Background: a pair of pliers has its pivot bolt tightened from the back, and the coil of its opening spring sits round the same axis. This part closes the joint and looks after the coil.

Requirements, measured from the lever's back face:
- M6 bolt end, reaching 5.4 mm out, with its thread starting at 0.1 mm; tightened to 8 N·m.
- Coil of 12.8 mm bore and 16.4 mm outside, occupying the first 8.4 mm. It must be kept central and on the tool, yet turn freely.
- Screws come through the lever 8.85 mm from the axis and beyond; keep clear of them.
- The tightening tool can reach only from behind.
- Damp sites; 100,000 a year.

One round part can be both nut and spring arbor. The body is 12.2 mm across, which leaves the coil 0.3 mm all round. A 16.5 mm flange covers the coil; its underside is 8.5 mm from the lever, just over the 8.4 mm that the coil needs. At 8.25 mm radius it also clears the passing screws.

With a coil round the outside, a spanner has nothing to hold, so the drive is an 8 mm hexagon socket in the end, 4.2 mm deep. That leaves 5 mm of thread below it. A recess 0.5 mm deep and 6.2 mm wide at the front clears the start of the bolt's thread, so the nut seats on the lever.

Low-carbon steel C10C is cold headed with flange and socket in one go, since neither is undercut. Then it is drilled, tapped and nickel plated.

CAD program (CadQuery, mm):

```python
"""Pivot nut."""

import math

import cadquery as cq

THREAD_D = 6
NUT_D, NUT_H, FLANGE_D, FLANGE_T = 12.2, 9.7, 16.5, 1.2  # the nut is the spring's arbor and cover
SOCKET_AF, SOCKET_DEPTH, RECESS_D, RECESS_DEPTH = 8, 4.2, 6.2, 0.5  # for an ISO 2936 key, and over the thread's end

result = (
    cq.Workplane("XY")
    .circle(NUT_D / 2)
    .extrude(NUT_H)
    .faces(">Z")
    .workplane()
    .circle(FLANGE_D / 2)
    .extrude(-FLANGE_T)
    .faces(">Z")
    .edges()
    .chamfer(FLANGE_T / 2)
    .copyWorkplane(cq.Workplane("XY", origin=(0, 0, NUT_H)))
    .polygon(6, SOCKET_AF / math.cos(math.pi / 6))
    .cutBlind(-SOCKET_DEPTH)
    .faces("<Z")
    .workplane()
    .cboreHole(THREAD_D, RECESS_D, RECESS_DEPTH)
)
```
